Design the front casing of a robot's dispensing head, 200 a year. It is what the operator sees and brushes against.

Datum: mid-stroke on the front face of the slide's plate. The plate runs from 103 below to 119 above, is 95.8 wide and 9.53 thick, and has M3 threads in both side edges, mid-thickness, 91 up and 69 down. A motor cover 99 wide carries on behind it.

The carriage body fills 28.5 ahead of the face. Its two legs, 25.5 to 31.5 either side of the middle, sweep ±90 and carry a tool plate whose back runs 35.7 ahead. Between the legs goes a fixed strip, 206 x 48 x 1.2, on M4 screws at (±96 up, ±16.5 across) with heads 3.1 high. A key must reach the belt's tension screw from below, 19 left of the middle and 4 behind the face.

Depth is the squeeze. Between carriage and tool plate there are 7.2 mm, and hood, strip and screw heads take 5.5 of them. With 1.21 mm sheet, 0.07 mm of paint on each face and the front 30.5 mm ahead of the plate's face, 0.7 mm stays free over the carriage and 0.85 mm in front of the screw heads.

The hood is laser-cut steel, folded, welded at its corners, ground and powder-coated. It is 99 mm wide to run flush into the motor cover, 234 mm high and 40 mm deep, ending level with the plate's back. Inside, 0.4 mm a side lets it pass the plate when painted; the side screws draw it in.

The sides and top have 8 mm bevels, which meet in a small triangle at each upper corner. The bottom folds square.

The 190 x 66 mm window leaves the legs 1.5 mm at the side and 5 mm at the ends. Its two tongues hold clinch nuts for the strip. The nuts' centres are 7 mm from the tongues' tips, because an M4 clinch nut needs 6.9 mm; with tongues 1 mm shorter it would lack 0.9 mm, the edge would bulge and the nut would hold less. The tips reach 1 mm into the carriage's sweep, between the legs and with the same 0.7 mm free over its body. A 5 mm hole below admits the key.

The part in CadQuery (millimetres):

```python
"""Head hood. Drawn face down: x is up the head, y to the operator's right, z to its rear. The origin is at mid-stroke on the hood's front, 30.47 ahead of the brief's datum. At each top corner three bevels meet in a small triangle."""

import math
import cadquery as cq

SHEET = 1.21  # the hood, and the strip in its window
BEND_R = 1.6  # inner radius in the painted steel
SEAM = 0.2  # a folded corner closes to this gap, and is TIG welded and ground before the coat; the bead is not drawn
RELIEF = 0.4  # a bend stops this far short of a corner
PLATE_10 = 9.53
CLEARANCE = {3: 3.4, 4: 4.5, 5: 5.5, 6: 6.6, 8: 9}  # ISO 273, medium
CLINCH_HOLE = {3: 4.2, 4: 5.4}  # for self-clinching nuts
BEVEL = 8  # along the sides and top
WINDOW_W = 66
TONGUE = 7  # the strip's seat reaches this far past its screws; an M4 clinch nut needs 6.9 from its centre to an edge
KEY_HOLE = 5  # in the hood's bottom, in line with the tension screw
HEAD_FRONT, HEAD_BACK = 60, 100
HEAD_W, HEAD_TOP, HEAD_BOTTOM = 99, 128, -106  # hood, from the middle of the stroke
HEAD_WINDOW = 190
CORNER_FOLD, CORNER_TIP = 35, 0.3  # from the top bevel to the triangle at its end; half width of its tip
HEAD_SCREW_U = [91, -69]  # in the hood's sides, far enough from its welded ends to draw them in
JACK_W = 4
COVER_SCREW_V = 16.5
BELT_V = 19
COVER = (206, 48, 96, SHEET)  # the fixed strip between the legs: length, width, screws from the middle, thickness
COVER_W = HEAD_BACK - PLATE_10 - HEAD_FRONT  # the cover's underside
SIDES = (-1, 1)


def setback(angle, t=SHEET, r=BEND_R):
    """From a folded corner's outer edge back to where its bend begins."""
    return (r + t) * math.tan(math.radians(angle / 2))


def shift(y, z=0):
    return cq.Location((0, y, z))


def tilt(angle):
    return cq.Location((0, 0, 0), (1, 0, 0), angle)


def edge(turn, distance):
    """An edge of a sheet's base face: x along it, y outward."""
    return cq.Location((0, 0, 0), (0, 0, 1), turn) * shift(distance)


def flange(body, start, angle, rows, t=SHEET, r=BEND_R):
    """Folds a flange up from an edge. Each row is (from, to, reach); the first spans the bend. Gives the body and the far edge."""
    a, b, _ = rows[0]
    bend = (
        cq.Workplane(cq.Plane(start * tilt(90)))
        .moveTo((a + b) / 2, t / 2)
        .rect(b - a, t)
        .revolve(angle, (0, r + t), (1, r + t))
    )
    face = start * shift(0, r + t) * tilt(angle) * shift(0, -r - t)
    corners = [(b, y) for _, b, y in rows] + [(a, y) for a, _, y in reversed(rows)]
    leaf = cq.Workplane(cq.Plane(face)).polyline(list(dict.fromkeys(corners))).close().extrude(t)
    return body.union(bend).union(leaf), face * shift(rows[-1][2])


def even(*rows):
    """Rows of a symmetric flange, from half widths and reaches."""
    return [(-half, half, reach) for half, reach in rows]


def slide_window(body, cover, length):
    """The opening in a hood, with a tongue at each end that carries the cover."""
    tip = cover[2] - TONGUE
    tongues = (
        cq.Workplane()
        .pushPoints([(k * (tip + length / 2) / 2, 0) for k in SIDES])
        .rect(length / 2 - tip, cover[1])
        .extrude(SHEET)
    )
    window = cq.Workplane().rect(length, WINDOW_W).extrude(SHEET).cut(tongues).edges("|Z").fillet(1)
    holes = (
        cq.Workplane()
        .rarray(2 * cover[2], 2 * COVER_SCREW_V, 2, 2)
        .circle(CLINCH_HOLE[4] / 2)
        .extrude(SHEET)
    )
    return body.cut(window).cut(holes)


square, half = setback(90), setback(45)
side, top, low = HEAD_W / 2 - BEVEL - half, HEAD_TOP - BEVEL - half, HEAD_BOTTOM + square
slope, depth = BEVEL * math.sqrt(2) - 2 * half, HEAD_BACK - HEAD_FRONT - BEVEL - half
end, inside, fold = HEAD_BOTTOM + SHEET + SEAM, HEAD_W / 2 - BEVEL, setback(CORNER_FOLD)
short = SHEET * math.tan(math.radians(CORNER_FOLD / 2)) + SEAM / 2  # each side of a welded seam ends so far from the sharp edge
facet, over = BEVEL / math.sqrt(2) - (fold + 2 * short) / math.sqrt(3), half - short

hood = cq.Workplane(origin=(low, -side, 0)).box(top - low, 2 * side, SHEET, centered=False)
for turn, way in ((0, 1), (180, -1)):
    bend, strip, wall = [sorted((way * a, way * b)) for a, b in ((low + RELIEF, top - RELIEF), (end, top + over), (end, top))]
    hood, bevel = flange(hood, edge(turn, side), 45, [(*bend, 0), (*strip, 0), (*strip, slope)])
    hood, _ = flange(hood, bevel, 45, [(*wall, 0), (*wall, depth)])
hood, bevel = flange(hood, edge(-90, top), 45, even((side - RELIEF, 0), (inside - fold, 0), (inside - fold, slope)))
hood, roof = flange(hood, bevel, 45, even((side - RELIEF, 0), (side, 0), (side, depth)))
for turn, way in ((90, 1), (-90, -1)):
    hood, _ = flange(hood, bevel * shift(-slope / 2) * edge(turn, inside - fold), CORNER_FOLD,
                     even((slope / 2 - RELIEF, 0), (facet, 0), (CORNER_TIP, (facet - CORNER_TIP) * math.sqrt(3))))
    strip = sorted((way * depth / 2, -way * (depth / 2 + over)))
    hood, _ = flange(hood, roof * shift(-depth / 2) * edge(turn, side), 45,
                     [(-depth / 2, depth / 2, 0), (*strip, 0), (*strip, slope + half)])
hood, _ = flange(hood, edge(90, -low), 90,
                 even((side - RELIEF, 0), (inside + square, 0), (HEAD_W / 2, BEVEL - square), (HEAD_W / 2, HEAD_BACK - HEAD_FRONT - square)))
hood = slide_window(hood, COVER, HEAD_WINDOW)

screw_holes = (
    cq.Workplane("XZ")
    .pushPoints([(u, COVER_W + PLATE_10 / 2) for u in HEAD_SCREW_U])
    .circle(CLEARANCE[3] / 2)
    .extrude(HEAD_W / 2, both=True)
)
key_hole = (
    cq.Workplane("YZ", origin=(HEAD_BOTTOM, 0, 0))
    .moveTo(-BELT_V, COVER_W + JACK_W)
    .circle(KEY_HOLE / 2)
    .extrude(SHEET)
)

result = hood.cut(screw_holes).cut(key_hole)
```
